Arc vapour in a vacuum interrupter must condense on floating metal before it reaches the ceramic tube, whose bore is 60 mm. The tube has a ledge of 51 mm bore: its underside is z = 0, and above a 3 mm land it slopes outward at 45°. The part hangs on this ledge and is locked from below by a ring of 48 mm bore, whose rounded inner edge, of 2.5 mm radius, ends at z = -6.1 mm. The arc burns between 34 mm discs from z = 19 to 31 mm. A live cup 44.5 mm across moves inside, its rim reaching z = 57.1 mm at most. Live metal must stay 5 mm away at up to 125 kV. 30,000 a year; brazed at 810 °C.

The wall has to fit between a live cup and the ceramic. At 57 mm outside in 0.6 mm sheet it leaves 5.6 mm to the cup and 1.5 mm to the tube. It rises to z = 66 mm, 9 mm above the cup's highest position, so vapour has no straight path from the arc to the ceramic beside it.

Below, a 45° taper rests on the ledge's slope and runs into a 48 mm neck that passes through the ledge. The neck's end is flared 60° round the locking ring's rounded edge, which holds both parts until they are brazed.

I choose 304L because it draws deep and stands the furnace. The piece is drawn as a stepped cup, its bottom is cut off, and the neck is left soft for flaring. The neck is drawn to 47.5 mm, so that the locking ring slips over it; the flaring mandrel then widens it to the 48 mm programmed here. Bends have a 2.5 mm mid-sheet radius. The top rim is curled in 240°, which keeps its cut edge out of the field.

The part in CadQuery (millimetres):

```python
"""Main shield."""

from math import copysign, cos, radians, sin, tan
import cadquery as cq

LEDGE_BORE = 51
LEDGE_LAND = 3
LEDGE_ANGLE = 45
SHIELD_T, SHIELD_BEND, CURL_ANGLE = 0.6, 2.5, 240  # bends and curls are mid-sheet radii
MAIN_D, MAIN_L, MAIN_CURL, NECK_D, FLARE_ANGLE = 57, 72, 1.2, 48, 60
RING_W, RING_H = 5, 6  # U-section of the holding ring
BRAZE_T = 0.1


def sheet_side(bends, offset):
    """Start, middle and end of each bend on one side of the sheet, offset to the right of the mid-sheet line."""
    arcs = []
    for (x, z), radius, start, end in bends:
        r = radius + copysign(1, end - start) * offset
        angles = [radians(a) for a in (start, (start + end) / 2, end)]
        arcs.append([(x + r * cos(a), z + r * sin(a)) for a in angles])
    return arcs


def drawn(bends, thickness):
    """A round sheet-metal shell about its mid-sheet bends (centre, radius, start angle, end angle)."""
    outer = sheet_side(bends, thickness / 2)
    inner = sheet_side(bends, -thickness / 2)
    arcs = outer + [arc[::-1] for arc in reversed(inner)]
    profile = cq.Workplane("XZ").moveTo(*arcs[-1][-1])
    for start, middle, end in arcs:
        profile = profile.lineTo(*start).threePointArc(middle, end)
    return profile.close().revolve(360, (0, 0, 0), (0, 1, 0))


def shield_points():
    """Mid-sheet ends of the main shield's neck, taper and wall; z = 0 is the underside of the ledge."""
    neck, wall, slope = (NECK_D - SHIELD_T) / 2, (MAIN_D - SHIELD_T) / 2, radians(LEDGE_ANGLE)
    seat = LEDGE_LAND + SHIELD_T / 2 / cos(slope)
    low, high = [(r, seat + (r - LEDGE_BORE / 2) * tan(slope)) for r in (neck, wall)]
    return (neck, RING_W / 2 - RING_H - BRAZE_T), low, high, (wall, MAIN_L - RING_H - MAIN_CURL - SHIELD_T / 2)


neck_end, low, high, wall_end = shield_points()
flare = (RING_W + SHIELD_T) / 2
turn = 90 - LEDGE_ANGLE  # between the taper and the upright neck and wall
setback = SHIELD_BEND * tan(radians(turn / 2))
bends = [
    ((neck_end[0] + flare, neck_end[1]), flare, 180 + FLARE_ANGLE, 180),  # flared over the holding ring
    ((low[0] + SHIELD_BEND, low[1] - setback), SHIELD_BEND, 180, 180 - turn),
    ((high[0] - SHIELD_BEND, high[1] + setback), SHIELD_BEND, -turn, 0),
    ((wall_end[0] - MAIN_CURL, wall_end[1]), MAIN_CURL, 0, CURL_ANGLE),
]

result = drawn(bends, SHIELD_T)
```
